- Stacked sheets form the magnetic core of a motor's rotor, 52 long. They carry eight poles.
- Datum: the shaft's axis.
- The shaft is Ø25.05, and the pack is pressed on.
- Magnets are 14 wide and 3 thick, with a flat base at radius 21.7. They are glued on, and must be located sideways.
- There are two rows of magnets, each half the pack long. The second row is turned 7.5° against the first.
- Two rivets, Ø4, at (±17.5, 0) hold the pack together.
- A bandage of Ø50 goes round the magnets.
- Torque: 10.5 Nm peak, about 26 N on each of the 16 magnets.
- Speed 3,000 rpm; the flux must pass with little loss.
- 3,120,000 sheets a year, ideally of one kind.

One sheet can serve both magnet rows if it is not symmetrical. Its eight poles are turned 3.75° from the rivet holes. Sheets of the second half are turned over, which puts their poles 3.75° the other way: 7.5° in all, from one die.

Three million pieces a year call for a progressive die and 0.5 mm electrical steel, bought annealed and insulated.

Flat pockets 14.1 wide take the magnets with 0.1 of play. Between them stand ribs up to radius 23.4, about 0.5 high beside the magnet and rounded at the top, which is enough to place it while the glue sets. The glue then takes the 26 N, under 0.1 MPa on a base of 14 x 26.

The bore is 25.00, so the sheets sit 0.05 tight. Eight holes of Ø4.2 lie near the middle of the poles, where little flux passes. Two take the rivets, with 0.2 of play: a Ø4 rivet has no clearance in a Ø4 hole and would not slide through 104 stacked sheets. The designer of the plates at the pack's ends is asked to open their rivet holes from Ø4 to Ø4.2 as well. A mandrel in the bore and close-fitting bars in the magnet pockets of both rows keep the sheets in line while the rivets are set. Pins in the free holes would not do, for the plates cover these at both ends.

The model, in build123d:

```python
"""Rotor lamination. Its poles lie half the skew off its holes, so that the sheets of the second row, turned over, make the whole of it."""

from math import hypot
from build123d import *

CORE_SEAT_D = 25
SHEET = 0.5
POLES = 8
ROTOR_D = 50
BANDAGE_T = 0.3
MAGNET_T = 3
MAGNET_W = 14
SKEW = 7.5
RIB_R, POCKET_PLAY = 23.4, 0.1  # ribs between the poles locate the magnets
MAGNET_R = ROTOR_D / 2 - BANDAGE_T
CORE_HOLE_R, CORE_HOLE_D = 17.5, 4.2  # under the poles, where little flux passes; two take the 4 mm rivets

with BuildPart() as lamination:
    with BuildSketch() as sheet:
        Circle(RIB_R)
        with PolarLocations(MAGNET_R, POLES, SKEW / 2):
            RectangleRounded(2 * MAGNET_T, MAGNET_W + POCKET_PLAY, 0.25, mode=Mode.SUBTRACT)
        fillet(sheet.vertices().filter_by(lambda v: hypot(v.X, v.Y) > RIB_R - 0.01), 0.25)
        Circle(CORE_SEAT_D / 2, mode=Mode.SUBTRACT)
        with PolarLocations(CORE_HOLE_R, POLES):
            Circle(CORE_HOLE_D / 2, mode=Mode.SUBTRACT)
    extrude(amount=SHEET)

result = lamination.part
```
